A water cannon stands on a robot's deck of 2 mm sheet, which can't bear its recoil. This part carries the cannon from below and passes the load to the hull's rim.

Measured from the cannon's vertical axis and the rim's top:
- Deck underside: 94 mm up.
- Cannon base, above the deck: four M8 bolts at ±39, ±39 mm, which go on into a 132 mm pipe flange, 14 mm thick, under this part; four M6 screws at ±94 across, ±35 mm along, which end in this part.
- A 54 mm pipe passes through the middle.
- Rim: steel with M6 threads at ±157 across, ±28 mm along. Its seats start 128 mm out and are 100 mm long.
- Load: 400 N sideways in any direction, 182 mm above the deck's underside. With the jet raised to its limit of 70°, the same recoil pushes 376 N down and 137 N sideways at that height, 269 mm out from the axis on the side to which the jet points. The cannon and its water weigh about 300 N, by estimate, and with the jet raised they lean about 50 N m to the same side.
- 6 a year.

I fold a hat from one strip of 6 mm mild steel: two feet on the rim, two legs, and a top 94 mm up that bears against the deck. The strip is 100 mm wide, as long as the rim's seats. Four bends replace any welding, and the inside radius is 8 mm.

Recoil across the robot is the worst case for the top. A level jet brings 400 × 0.182 = 73 N m. A raised one brings 376 × 0.269 - 137 × 0.182 = 76 N m, and the cannon's weight another 50: 126 N m, half to each side. Recoil and weight push down with 676 N, which adds about 25 N m in the middle, with the legs holding the top's ends. At the central hole of 56 mm only 44 mm of width remain, and there (63,000 + 25,000) / (44 × 6² / 6) = 333 MPa if base plate and pipe flange gave no help. S235 yields at 235 MPa, so the top can't do without them. The flange, bolted on across the hole, has 78 mm of width beside the pipe and is 78 × 14³ / (44 × 6³) = 23 times as stiff: it takes nearly all of the load there. From the M8 bolts outward the top bears it alone. Beside their holes 82 mm remain, and even the full 88 N m gives 88,000 / (82 × 6² / 6) = 179 MPa, which S235 bears.

The legs' outer faces are 264 mm apart, and the feet reach 170 mm out, past their 6.6 mm screw holes. The M8 bolts get 9 mm holes. The four M6 holes are tapped in the top itself, so their screws go in from above and need no nuts.

The model, in build123d:

```python
"""Monitor bridge. Takes the recoil from the deck to the hull's rim"""

import math
from build123d import *

CLEAR = {3: 3.4, 4: 4.5, 5: 5.5, 6: 6.6, 8: 9, 10: 11}
SIDES = (1, -1)  # right, left
HULL_TOP = 366
RIM_T = 6
RIM_Z = HULL_TOP + RIM_T
SHELL_T = 2
DECK_Z = 468
BRIDGE_T, BRIDGE_BEND, BRIDGE_W, BRIDGE_HALF, BRIDGE_FOOT, BRIDGE_SCREW = 6, 8, 100, 132, 170, (157, 28)
BASE_BOLT = 39
BASE_SCREW = (94, 35)
NECK_D = 54


def sin(a):
    return math.sin(math.radians(a))


def cos(a):
    return math.cos(math.radians(a))


def corners(x, y):
    return [(a * x, b * y) for a in SIDES for b in SIDES]


def outline(*points):
    """A face through (x, y) corners; a third number rounds that corner, or chamfers it if negative."""
    spots, stops = [Vector(*p[:2]) for p in points], []
    for k, (p, here) in enumerate(zip(points, spots)):
        back, on = (spots[k - 1] - here).normalized(), (spots[(k + 1) % len(spots)] - here).normalized()
        size, half = p[2] if len(p) > 2 else 0, back.get_angle(on) / 2
        cut = size * cos(half) / sin(half) if size > 0 else -size
        crown = here + (back + on).normalized() * (size / sin(half) - size) if size > 0 else None
        stops.append((here + back * cut, crown, here + on * cut))
    edges = []
    for (start, crown, end), after in zip(stops, stops[1:] + stops[:1]):
        if (end - start).length > 1e-6:
            edges.append(Edge.make_line(start, end) if crown is None else Edge.make_three_point_arc(start, crown, end))
        if (after[0] - end).length > 1e-6:
            edges.append(Edge.make_line(end, after[0]))
    face = Face(Wire(edges))
    return face if face.normal_at().Z > 0 else -face


def folds(profile, t, plane, radius=None):
    """Sheet metal whose one face runs through the profile's corners on that plane, the metal to its left.
    Gives the flats as (plane, length), with x across and y along the profile, and the sections of the bends."""
    r, spots = radius or t, [Vector(*p) for p in profile]
    ways = [(b - a).normalized() for a, b in zip(spots, spots[1:])]
    lefts = [Vector(-w.Y, w.X) for w in ways]
    backs, bends = [0], []
    for k in range(1, len(ways)):
        half, left = ways[k - 1].get_angle(ways[k]) / 2, ways[k - 1].cross(ways[k]).Z > 0
        near, far = (r + t, r) if left else (-r, -r - t)
        backs.append(abs(near) * sin(half) / cos(half))
        centre = spots[k] - ways[k - 1] * backs[-1] + lefts[k - 1] * near
        rays = lefts[k - 1], (lefts[k - 1] + lefts[k]).normalized(), lefts[k]
        one, other = ([centre - ray * size for ray in rays] for size in (near, far))
        bends.append(plane * Face(Wire([Edge.make_three_point_arc(*one), Edge.make_line(one[2], other[2]),
                                        Edge.make_three_point_arc(*other[::-1]), Edge.make_line(other[0], one[0])])))
    backs.append(0)
    flats = [(Plane(plane.from_local_coords(spots[k] + ways[k] * backs[k]), plane.z_dir, plane.x_dir * lefts[k].X + plane.y_dir * lefts[k].Y),
              (spots[k + 1] - spots[k]).length - backs[k] - backs[k + 1]) for k in range(len(ways))]
    return flats, bends


def strip(width, length):
    return outline((-width / 2, 0), (width / 2, 0), (width / 2, length), (-width / 2, length))


top = DECK_Z - SHELL_T - RIM_Z
half = [(BRIDGE_FOOT, BRIDGE_T), (BRIDGE_HALF, BRIDGE_T), (BRIDGE_HALF, top)]
flats, bends = folds([*half, *[(-x, z) for x, z in half[::-1]]], BRIDGE_T, Plane.XZ, BRIDGE_BEND)
with BuildPart() as bridge:
    for plane, length in flats:
        extrude(plane * strip(BRIDGE_W, length), BRIDGE_T)
    for bend in bends:
        extrude(bend, BRIDGE_W / 2, both=True)
    Hole(NECK_D / 2 + 1)
    for spots, d in ((corners(BASE_BOLT, BASE_BOLT), CLEAR[8]), (corners(*BASE_SCREW), 6), (corners(*BRIDGE_SCREW), CLEAR[6])):
        with Locations(spots):
            Hole(d / 2)

result = bridge.part
```
